Four removable arms meet in the middle of a quadcopter, between two plates that clamp them 6 mm apart. This piece lies between the arm roots and gives them something firm to be wedged against. Origin at its centre, x right, y forward; everything repeats in all four quarters.

1. M3 screws pass through on squares of 20 and 30.5 mm, and wires through 10 mm at the centre.
2. A wedge on each side is drawn inward along x by an M3 screw at mid-height, whose tip reaches x = 11. The wedge's inner end stands at x = 17.3 and needs 1 mm of travel.
3. Each arm heel is pushed with up to 830 N against a flank at 25° to x through (16.6, 12.35). The arm slides off outward along that flank.
4. The arms' inner butt faces stand at x = 13.5. Between front and rear arm, a way 7.8 mm wide stays open along the x axis. Each arm also reaches round its 30.5 mm screw, inward to x = 10 on the side away from the wedge. The pocket it leaves there, open inward, is 6.6 mm wide measured from the flank and ends 3.8 mm past the screw's centre.
5. The plates must clamp the arms, not this piece.
6. Outdoor use; 500 a year.

Threads in a thin piece and 830 N on small flanks call for strong metal. Aluminium 7075-T6 is milled, drilled and tapped in a jig, then anodised against weather.

At 5.8 mm thick it leaves 0.2 mm to the plates, so they grip the arms. Each 30.5 mm screw passes through a horn 6.4 mm wide, parallel to the heel's flank. The horn leaves 1.6 mm of metal beside the hole and ends 3.6 mm past its centre, so an arm slides off it with the screw still in.

Wings reach x = ±16.3, which leaves the wedge its 1 mm of travel. Their M3 thread is 7 mm deep and the screw engages 5.3 mm. The drilling ends 2.8 mm short of the wire hole.

The body stops at x = ±13.3, just clear of the arms' butts, so only the flanks locate them. Fore and aft the middle is cut back to y = ±8, leaving 3 mm round the wire hole.

The part in CadQuery (millimetres):

```python
"""Centre key. It lies between the four roots, thinner than they are; the wedge screws draw on its wings, and its horns take the wedges' thrust."""

import math
import cadquery as cq

M3 = 3
M3_CORE = 2.5
M3_CLEAR = 3.2
STACK_LARGE, STACK_SMALL = 30.5, 20  # standard flight controller patterns, M3
WIRE_HOLE_D = 10
WEDGE_ANGLE = 25
KEY_HALF, KEY_WING, KEY_WING_HALF, KEY_WAIST, KEY_T = 13.3, 16.3, 3.7, 8, 5.8
HORN_HALF, HORN_L, HORN_R = 3.2, 3.6, 2.5  # round each stack screw, parallel to the wedge's flank
KEY_THREAD_L = 7
KEY_DRILL_L = 8.5


def outline(corners):
    """A polygon whose corners (x, y, radius) are rounded."""
    points = [(x, y) for x, y, _ in corners]
    shape = cq.Sketch().polygon(points + points[:1])
    for x, y, radius in corners:
        shape = shape.reset().vertices(cq.selectors.NearestToPointSelector((x, y, 0))).fillet(radius)
    return shape.reset()


def symmetric(half):
    """The whole outline from its right half."""
    return outline(half + [(-x, y, r) for x, y, r in reversed(half)])


def along(start, angle, distance, aside=0):
    c, s = math.cos(math.radians(angle)), math.sin(math.radians(angle))
    return (start[0] + distance * c - aside * s, start[1] + distance * s + aside * c)


def horn(distance, aside):
    """A point of the key's front right horn, from the stack screw along the wedge's flank."""
    return along((STACK_LARGE / 2, STACK_LARGE / 2), WEDGE_ANGLE, distance, aside)


def horn_flank(x, aside):
    start = horn(0, aside)
    return (x, start[1] + (x - start[0]) * math.tan(math.radians(WEDGE_ANGLE)))


ear = STACK_SMALL - KEY_HALF
quarter = [(KEY_WING, KEY_WING_HALF, 0.5), (KEY_HALF, KEY_WING_HALF, 2.3), (*horn_flank(KEY_HALF, -HORN_HALF), 2.3), (*horn(HORN_L, -HORN_HALF), HORN_R),
           (*horn(HORN_L, HORN_HALF), HORN_R), (*horn_flank(ear, HORN_HALF), 2.5), (ear - 1, KEY_WAIST, 2.5)]
key = (
    cq.Workplane("XY")
    .placeSketch(symmetric([(x, -y, r) for x, y, r in reversed(quarter)] + quarter))
    .extrude(KEY_T / 2, both=True)
    .faces(">Z").workplane(origin=(0, 0, 0))
    .pushPoints([(0, 0)]).hole(WIRE_HOLE_D)
    .rarray(STACK_SMALL, STACK_SMALL, 2, 2).hole(M3_CLEAR)
    .rarray(STACK_LARGE, STACK_LARGE, 2, 2).hole(M3_CLEAR)
)
for plane, x in (("YZ", KEY_WING), ("ZY", -KEY_WING)):
    key = (
        key.copyWorkplane(cq.Workplane(plane, origin=(x, 0, 0)))
        .pushPoints([(0, 0)])
        .cboreHole(M3_CORE, M3, KEY_THREAD_L, KEY_DRILL_L)
    )

result = key
```
